Front and rear of a scooter's deck each need a band that takes knocks, closes the gap between the upper and lower shell, and holds a light behind a translucent badge.

Heights are from the floor, distances outward from the wheel axle, x from the middle. The deck is 372 × 252 mm, front and rear bowed to 780 mm radius. The shells are 2.5 mm thick. They leave a gap between heights 111.7 and 166.3 at x 0, 123.7 and 153.3 at x 48, and 131.2 and 146.8 near x 115, running round the corners to 91.7 mm from the axle.

The chassis offers a pad with an M4 thread at distance 90, height 139. The badge is 42 mm across and 3 mm thick, also at height 139. A light board, 42 × 12 mm, has its front face at distance 110, screw holes at x ±16 and lamps at x ±7, all at height 152.

Self-extinguishing, weatherproof, unpainted. 40,000 a year.

It is a visible band with a wavy outline and several seats behind it, so it is injection moulded in V0 ABS, coloured through, and drawn straight out from the deck. Plain ABS turns brittle in the sun, so the grade must be UV-stabilised.

The band fills the gap but for a seam of 0.3 mm all round. The wall is 4.3 mm thick. Its inner 1.3 mm runs on 2.5 mm past the upper and lower edges as lips behind the shells, 0.5 mm clear of their inside, but only about 0.2 mm at the middle of the lower edge, where the deck slopes under. The shells thus hold the long edges, and one screw is enough. The ends lean 4°, so that the shells' moulds, which open up and down, shut on a slope there instead of scraping.

That screw sits in a boss that reaches back to the chassis pad, with 2.5 mm of plastic under its head. Its well opens into the badge's recess, so the badge hides it. The recess has its floor at distance 120, which sinks the badge below the deck's face.

Two bosses end at distance 110 and take the light board. In front of its lamps, 6 mm windows pierce the recess floor, and the badge glows.

CAD program (CadQuery, mm):

```python
"""Bumper."""

import math
import cadquery as cq

WALL = 2.5  # of the moulded covers
DECK_X, DECK_Y, DECK_BOW, DECK_CORNER = 186, 126, 780, 18  # half sizes in plan, radius of front and rear, corner radius
DECK_WAIST = 139
BAND_TOP = [(0, 166), (22, 162), (48, 153), (80, 148), (115, 146.5), (150, 149), (195, 156)]  # the bumper's wavy seams: x, z
BAND_FOOT = [(0, 112), (22, 115.5), (48, 124), (80, 130), (112, 131.5), (150, 128.5), (195, 119)]
BAND_END, BAND_END_LEAN = 92, 4  # y, where the bumpers stop; their ends lean so that the shells' moulds shut on a slope
BADGE_Z, BADGE_D, BADGE_FLOOR, BUMPER_SEAT = DECK_WAIST, 44, -120, -90
BUMPER_RIB = (21, 3)  # across the bumper's boss; it is gated on the rib's tip, beside the chassis' pad
LIGHT_Z, LIGHT_Y, LIGHT_SCREWS, LIGHT_WINDOWS = 152, -110, (-16, 16), (-7, 7)


def both_sides(half):
    """Points (x, ...) from the centre line outward, completed to the other side."""
    return [(-p[0], *p[1:]) for p in half[:0:-1]] + list(half)


def even(rows, count):
    """So many rows at even steps, on smooth curves through the given ones: a loft through few or uneven sections bulges."""
    steps = [math.dist(a, b) for a, b in zip(rows, rows[1:])]
    rates = [[(v - u) / h for u, v in zip(a, b)] for a, b, h in zip(rows, rows[1:], steps)]
    slopes = [rates[0], *([2 * p * q / (p + q) if p * q > 0 else 0 for p, q in zip(a, b)] for a, b in zip(rates, rates[1:])), rates[-1]]
    out = []
    for i in range(count):
        s, k = i * sum(steps) / (count - 1), 0
        while k < len(steps) - 1 and s > steps[k]:
            s, k = s - steps[k], k + 1
        t, h = s / steps[k], steps[k]
        out.append(tuple((1 + 2 * t) * (1 - t) ** 2 * a + t * (1 - t) ** 2 * h * p + t * t * (3 - 2 * t) * b + t * t * (t - 1) * h * q
                         for a, b, p, q in zip(rows[k], rows[k + 1], slopes[k], slopes[k + 1])))
    return out


def deck_plan(z, in_x=0.0, in_y=0.0, inset=0.0):
    """The deck's outline: bowed front and rear, round corners, straight ends."""
    half_x, half_y, r = DECK_X - in_x - inset, DECK_Y - in_y - inset, DECK_CORNER - inset + in_x / 2
    bow, cx = DECK_BOW - inset, half_x - r
    turn = math.asin(cx / (bow - r))
    cy, mid = half_y - bow + (bow - r) * math.cos(turn), (math.pi / 2 - turn) / 2
    mx, my = cx + r * math.cos(mid), cy + r * math.sin(mid)
    ex, ey = cx + r * math.sin(turn), cy + r * math.cos(turn)
    return (
        cq.Workplane("XY", origin=(0, 0, z))
        .moveTo(half_x, cy)
        .threePointArc((mx, my), (ex, ey))
        .threePointArc((0, half_y), (-ex, ey))
        .threePointArc((-mx, my), (-half_x, cy))
        .lineTo(-half_x, -cy)
        .threePointArc((-mx, -my), (-ex, -ey))
        .threePointArc((0, -half_y), (ex, -ey))
        .threePointArc((mx, -my), (half_x, -cy))
        .close()
        .val()
    )


def band_body(inset=0.0):
    """The bumpers' surface, which joins belly and top without a crease."""
    rows = [(101, 5, 13), (112, 2, 5), (125, 0.5, 1.2), (139, 0.1, 0.1), (153, 1.1, 1.1), (166, 2.3, 2.3), (178, 3.4, 3.4)]
    return cq.Workplane(obj=cq.Solid.makeLoft([deck_plan(*row, inset) for row in even(rows, 12)]))


def before_band_end(end):
    """All that lies in front of the bumper's ends, which reach furthest at the waist."""
    rise = 100
    y = -end - rise * math.tan(math.radians(BAND_END_LEAN))
    outline = [(-end, DECK_WAIST), (y, DECK_WAIST + rise), (-200, DECK_WAIST + rise), (-200, DECK_WAIST - rise), (y, DECK_WAIST - rise)]
    return cq.Workplane("YZ", origin=(-260, 0, 0)).polyline(outline).close().extrude(520)


def band_window(grow=0.0, end=BAND_END):
    """What the front bumper takes of the deck's side."""
    def outline(y, more):
        top = [(x, z + grow + more) for x, z in both_sides(BAND_TOP)]
        foot = [(x, z - grow - more) for x, z in both_sides(BAND_FOOT)][::-1]
        steps = [float(k) for k in range(len(top))]  # one to each point, so that the sections of the loft match
        return (
            cq.Workplane("XZ", origin=(0, y, 0))
            .spline(top, parameters=steps)
            .lineTo(*foot[0])
            .spline(foot, parameters=steps)
            .close()
            .val()
        )
    window = cq.Solid.makeLoft([outline(-180, -1.1), outline(1 - end, 0.6)], True)
    return cq.Workplane(obj=window).intersect(before_band_end(end))


def peg(d0, d1, z0, z1, x=0.0, z=BADGE_Z):
    """A pin, boss or cored hole with draft; z0 and z1 are distances forward from the axle."""
    return cq.Workplane(obj=cq.Solid.makeCone(d0 / 2, d1 / 2, z1 - z0, cq.Vector(x, -z0, z), cq.Vector(0, -1, 0)))


def pad(w, l, z0, z1, lean):
    """A rib, w by l at z0, whose sides lean in by so many degrees toward z1."""
    less = abs(z1 - z0) * math.tan(math.radians(lean))
    return (
        cq.Workplane("XZ", origin=(0, -z0, BADGE_Z))
        .rect(w, l)
        .workplane(offset=z1 - z0)
        .rect(w - 2 * less, l - 2 * less)
        .loft(ruled=True)
    )


lip, floor = 3, -BADGE_FLOOR
bumper = (
    band_body().intersect(band_window())
    .union(band_body(lip).intersect(band_window(2.5, BAND_END + 2)))
    .cut(band_body(lip + 1.3).cut(peg(BADGE_D + 3, BADGE_D + 4, floor - WALL, 130)))
    .union(peg(11, 12.4, -BUMPER_SEAT, floor - 1))
    .union(pad(*BUMPER_RIB, floor - 1, -BUMPER_SEAT, 0.6))
)
for x in LIGHT_SCREWS:
    bumper = bumper.union(peg(5.8, 6.2, -LIGHT_Y, floor - 1, x, LIGHT_Z))
bumper = (
    bumper
    .cut(peg(BADGE_D - 1, BADGE_D + 1.5, floor, 130))
    .cut(peg(7.9, 8.8, WALL - BUMPER_SEAT, floor))
    .cut(peg(4.5, 4.6, 80, 100))
)
for x in LIGHT_SCREWS:
    bumper = bumper.cut(peg(2.35, 2.2, -LIGHT_Y, floor - 1.2, x, LIGHT_Z))
for x in LIGHT_WINDOWS:
    bumper = bumper.cut(peg(6, 6.2, floor - WALL - 0.5, floor, x, LIGHT_Z))

result = bumper
```
